Keep rain and wash water out of a drone's electronics, at the joint between its nose cover and the flat top of the frame.

Seen from above, with x sideways from the centre line and y forward, the cover's edge runs through (±147, 107), (±147, 214) and (±38, 250), its corners rounded to 6 mm. The domed room inside it begins at (±131, 112), (±131, 211) and (±37, 243), and must stay open for cables and a circuit board.

Four screws, at (±140, 116) and (±140, 206), pull the cover down. Round each, a boss 7 mm across stops it 2 mm above the frame. The cover is thin plastic and comes off for service, while the seal should stay behind. 0 to 40 °C, 20,000 a year.

Four screws and a thin plastic cover can't press hard, so solid rubber would hold the cover up between them. Closed-cell foam seals at light pressure and takes up no water.

The bosses fix the gap at 2 mm, so I use 3 mm sheet: it is squeezed by a third however hard the screws are driven. Self-adhesive backing keeps it on the frame when the cover comes off.

It is a flat ring, cut in one piece with a steel-rule die, so there is no joint to leak. Outside it follows the cover's edge, inside the domed room. That makes it 16 mm wide at the sides, where the screws are, about 7 mm at the front and 5 mm at the back. The holes are 9 mm across, which leaves 1 mm round each boss. A steel-rule die cuts foam to about half a millimetre at best, and the ring is laid by hand, so with 7.4 mm holes, and only 0.2 mm all round, foam would be trapped under the bosses and hold the cover up. The 9 mm holes still leave 4.5 mm of foam between hole and room. The long front and rear edges have no screws between their ends, and their seal should be tested with a hose.

The model, in build123d:

```python
"""Nose gasket."""

from functools import cache
from math import radians, tan
from build123d import *

CUT = Mode.SUBTRACT


def slope(angle):
    return tan(radians(angle))


def mirrored(half):
    """A closed outline from its right half."""
    return [*half, *[(-x, y) for x, y in reversed(half)]]


NOSE_COVER = mirrored([(147, 107), (147, 214), (38, 250)])
NOSE_SCREWS = mirrored([(140, 116), (140, 206)])
COVER_GASKET_T = 3
LIMITER_D = 7


def outline(points, radius=0):
    """A polygon with rounded corners; a third number in a point is that corner's own radius."""
    flat = [tuple(p[:2]) for p in points]
    area = sum(a[0] * b[1] - a[1] * b[0] for a, b in zip(flat, flat[1:] + flat[:1]))
    with BuildSketch() as sketch:
        Polygon(*(flat if area > 0 else flat[::-1]), align=None)
        for p in points:
            if r := (p[2] if len(p) > 2 else radius):
                fillet(sketch.vertices().sort_by_distance((*p[:2], 0))[0], r)
    return sketch.sketch


def pad(sketch, z0, z1, taper=0, edge=0, mode=Mode.ADD, on=Plane.XY):
    """Extrudes from z0 to z1, narrowing by the taper in degrees; edge rounds the far end."""
    with BuildPart() as feature:
        extrude(sketch, abs(z1 - z0))
        if taper:
            draft(feature.faces().sort_by(Axis.Z)[1:-1], Plane.XY, taper)
        if edge:
            fillet(feature.faces().sort_by(Axis.Z)[-1].edges(), edge)
        if z1 < z0:
            mirror(about=Plane.XY, mode=Mode.REPLACE)
    add(on.location * Pos(0, 0, z0) * feature.part, mode=mode)


@cache
def revolved(*profile):
    """(radius, z) points turned about z."""
    with BuildPart() as feature:
        revolve(Plane.XZ * outline(profile), Axis.Z)
    return feature.part


def post(d, z0, z1, taper=0, at=((0, 0),), mode=Mode.ADD, place=Location()):
    """Round bosses or holes, d across at z0 and narrowing toward z1."""
    one = revolved((0, z0), (d / 2, z0), (d / 2 - abs(z1 - z0) * slope(taper), z1), (0, z1))
    add([place * Pos(x, y, 0) * one for x, y in at], mode=mode)


rim = NOSE_COVER
openings = [outline(mirrored([(131, 112), (131, 211), (37, 243)]), 10)]
screws = NOSE_SCREWS

with BuildPart() as part:
    pad(outline(rim, 6), 0, COVER_GASKET_T)
    for opening in openings:
        pad(opening, 0, COVER_GASKET_T, mode=CUT)
    post(LIMITER_D + 2, 0, COVER_GASKET_T, at=screws, mode=CUT)  # 1 mm round each boss, for the errors of die and hand

result = part.part
```
